A floor robot's cleaning head hangs on two pairs of swinging links. This part carries the frame end of one pair, under the robot's steel base plate.

- The base plate is 6 mm thick and may be slotted. Its underside is the datum.
- Two M6 pivot screws pass through, 24 and 60 mm below the datum, one straight under the other. Their shoulders seat on the lug's outer face, 62 mm from the robot's centre line.
- Loads: 250 N backward at the upper pivot from the lift actuator, 183 N backward at the lower one when the head strikes an obstacle, and 100 N sideways at the lower one.
- It hangs in floor spray.
- 4,000 a year, with no press dies. The same piece must serve left and right.

Both main loads push backward, in the plane of a flat plate, so a laser-cut piece of 4 mm S235 is enough and needs no bend. Being flat, it serves either side.

The root is 56 mm long and reaches 40 mm behind the pivots but only 16 ahead, so the weld has its length where the plate is pressed against the base. The moment there is 250 × 24 + 183 × 60 = 17 N m, which gives 8 MPa. The sideways load decides more: 100 × 60 / (56 × 4² / 6) = 40 MPa, still low for this steel.

From the root the plate tapers to 20 mm at the foot, 10 mm below the lower pivot. A tab 16 mm wide and 5.5 high enters the base plate's slot. It places the lug for welding and stays 0.5 under the plate's upper face. The holes are 6.2 mm. Black paint keeps off the spray.

The part in build123d (millimetres):

```python
"""Link lug. z is the height over the floor: the datum, the base plate's underside, lies at z = 100. Backward is +y; x = 0 is the middle of the lug's thickness."""

import math
from build123d import *

CUT = Mode.SUBTRACT


def polar(radius, angle, u=0, v=0):
    return u + radius * math.cos(math.radians(angle)), v + radius * math.sin(math.radians(angle))


FLOOR = 6
PLATE = 4
M6 = 6
BASE_Z = 100
LINK_L = 80
LINK_RISE = 8
LINK_TILT = math.degrees(math.asin(LINK_RISE / LINK_L))
HEAD_PINS = [(-68, 84), (-68, 48)]
FRAME_PINS = [polar(LINK_L, -LINK_TILT, *pin) for pin in HEAD_PINS]
LEVER_TAB = 16


def spot(axis, at, u, v):
    """The point (u, v) of the plane across an axis. X: (y, z), Y: (x, z), Z: (x, y)."""
    return Vector({"X": (at, u, v), "Y": (u, at, v), "Z": (u, v, at)}[axis])


def way(axis, sign=1):
    return spot(axis, sign, 0, 0)


def outline(points, radii):
    """A closed wire through corners, each rounded by its radius."""
    ends, edges = [], []
    for k, (p, r) in enumerate(zip(points, radii)):
        a, b = (points[k - 1] - p).normalized(), (points[(k + 1) % len(points)] - p).normalized()
        half = math.radians(a.get_angle(b)) / 2
        run = r / math.tan(half)
        ends.append((p + a * run, p + (a + b).normalized() * (r / math.sin(half) - r) if r else None, p + b * run))
    for (start, middle, end), following in zip(ends, ends[1:] + ends[:1]):
        if middle is not None:
            edges.append(Edge.make_three_point_arc(start, middle, end))
        if (following[0] - end).length > 1e-5:
            edges.append(Edge.make_line(end, following[0]))
    return Wire(edges)


def facing(face, axis):
    return face if face.normal_at().dot(way(axis)) > 0 else -face


def sketch(axis, at, corners):
    """A face across an axis, from corners (u, v) or (u, v, radius)."""
    return facing(Face(outline([spot(axis, at, *c[:2]) for c in corners], [c[2] if len(c) > 2 else 0 for c in corners])), axis)


def rod(axis, start, end, u, v, d, draft=0):
    """A round bar, hole or boss of diameter d at its start; with draft it narrows toward its end."""
    plane, long = Plane(spot(axis, start, u, v), z_dir=way(axis, end - start)), abs(end - start)
    return Solid.make_cone(d / 2, d / 2 - long * math.tan(math.radians(draft)), long, plane) if draft else Solid.make_cylinder(d / 2, long, plane)


def holes(axis, start, end, places, d, draft=0):
    return [rod(axis, start, end, u, v, d, draft) for u, v in places]


def lug_tab(middle, z, up):
    """The two shoulders and the tab of a lug that stands in a slot of the base plate."""
    return [(middle - LEVER_TAB / 2, z), (middle - LEVER_TAB / 2, z + up), (middle + LEVER_TAB / 2, z + up), (middle + LEVER_TAB / 2, z)]


y, z = FRAME_PINS[1]
corners = [(y - 16, BASE_Z), *lug_tab(y, BASE_Z, FLOOR - 0.5), (y + 40, BASE_Z), (y + 10, z - 10, 9), (y - 10, z - 10, 9)]
with BuildPart() as lug:
    extrude(sketch("X", -PLATE / 2, corners), amount=PLATE)
    add(holes("X", -PLATE, PLATE, FRAME_PINS, M6 + 0.2), mode=CUT)

result = lug.part
```
